- Shuts the open side of a milled leg channel toward the wearer's leg, and ends the travel of the bar that slides in it.
- Datum: the axis of the joint below; Y up the link, X across.
- Channel: 49 mm wide, ends at Y 260. M3 screws at X ±21.8, Y 78, 124, 174, 212 and 244; some also clamp cuff brackets through this part.
- Stop pin: 4 mm, on the bar at X 10. It stands 1.85 mm out of the channel's face and must stop at Y 80 and Y 200.
- Outer cover, which surrounds the part: M3 clearance at X ±31, Y 72 and X ±29.5, Y 106. Half width inside: 38.8 mm at Y 57, 35.8 mm at Y 86, 31.8 mm at Y 165, 28.8 mm at Y 262.
- Wire support: M3 clearance at X ±21.4, Y 115.
- On one joint a further cover hangs on 2.9 mm tapping screws at X ±16, Y 50.
- A disc of 40 mm radius turns about the axis.
- Sweat; 120 a year.

This is a flat part with many holes, so I laser-cut it from 6061 sheet, tumble the edges and hard-anodise it.

The thickness follows from the pin. It stands out 1.85 mm, so a 2 mm sheet swallows it and nothing scratches the leg. The pin's slot is 5 mm wide, with end centres at Y 80.5 and 199.5. A 4 mm pin then stops exactly at Y 80 and 200, and no separate stops are needed.

The outline follows the cover's inside and clears it by about 2 mm at Y 57 and by 1.3 mm at the closest, near Y 165. It starts at Y 44, which leaves 4 mm to the turning disc. All screws pass through 3.4 mm holes except the two at Y 50, which are 2.3 mm so that tapping screws bite in the sheet. A window of 17 × 62 mm beside the slot saves mass where the cuff hides it.

The part in OpenSCAD (millimetres):

```openscad
// Channel plate. Closes the channel and the cover on the wearer's side; its slot ends the slide's travel.

$fn = 96;
eps = 0.01;

LINK_MIN = 360;
LINK_MAX = 480;
CLEAR_3 = 3.4;
PILOT = 2.3;  // for a 2.9 tapping screw
DOWEL_D = 4;
CHANNEL_TO = 260;
SLIDE_PIN = [10, -280];
PLATE_T = 2;
CUFFS = [  // low, rows
    [54, [24, 120]],   // thigh
    [106, [18, 106]],  // shank
];
BRACKET_ROWS = [for (c = CUFFS, z = c[1]) c[0] + z];

// Each point and its mirror image across the middle.
function both(points) = [for (p = points, s = [-1, 1]) [s * p[0], p[1]]];

PLATE_SCREW_X = 21.8;
PLATE_END_SCREW = 244;
PLATE_SCREWS = both([for (y = concat(BRACKET_ROWS, [PLATE_END_SCREW])) [PLATE_SCREW_X, y]]);
COVER_SCREWS = both([[31, 72], [29.5, 106]]);
INNER_COVER_SCREWS = both([[16, 50]]);
BRIDGE_Y = 115;
BRIDGE_SCREWS = both([[21.4, BRIDGE_Y]]);

module bore(points, d, z0, z1) {
    for (p = points)
        translate([p[0], p[1], z0 - eps])
            cylinder(d = d, h = z1 - z0 + 2 * eps);
}

module outline(points, radius) {
    offset(r = radius) offset(delta = -radius) polygon(points);
}

// A closed outline from its right half.
function symmetric(points) =
    concat(points, [for (i = [len(points) - 1 : -1 : 0]) [-points[i][0], points[i][1]]]);

module oblong(x0, x1, y0, y1, radius) {
    outline([[x0, y0], [x1, y0], [x1, y1], [x0, y1]], radius);
}

module slot(a, b, width) {
    hull()
        for (p = [a, b])
            translate(p) circle(d = width);
}

difference() {
    linear_extrude(PLATE_T)
        outline(symmetric([[30, 44], [37, 54], [35, 76], [32, 126], [27, CHANNEL_TO]]), 3);

    translate([0, 0, -eps])
        linear_extrude(PLATE_T + 2 * eps) {
            slot([SLIDE_PIN[0], LINK_MIN + SLIDE_PIN[1] + 0.5],
                 [SLIDE_PIN[0], LINK_MAX + SLIDE_PIN[1] - 0.5], DOWEL_D + 1);
            oblong(-14, 3, 132, 194, 6);  // under the cuff
        }

    bore(concat(PLATE_SCREWS, COVER_SCREWS, BRIDGE_SCREWS), CLEAR_3, 0, PLATE_T);
    bore(INNER_COVER_SCREWS, PILOT, 0, PLATE_T);
}
```
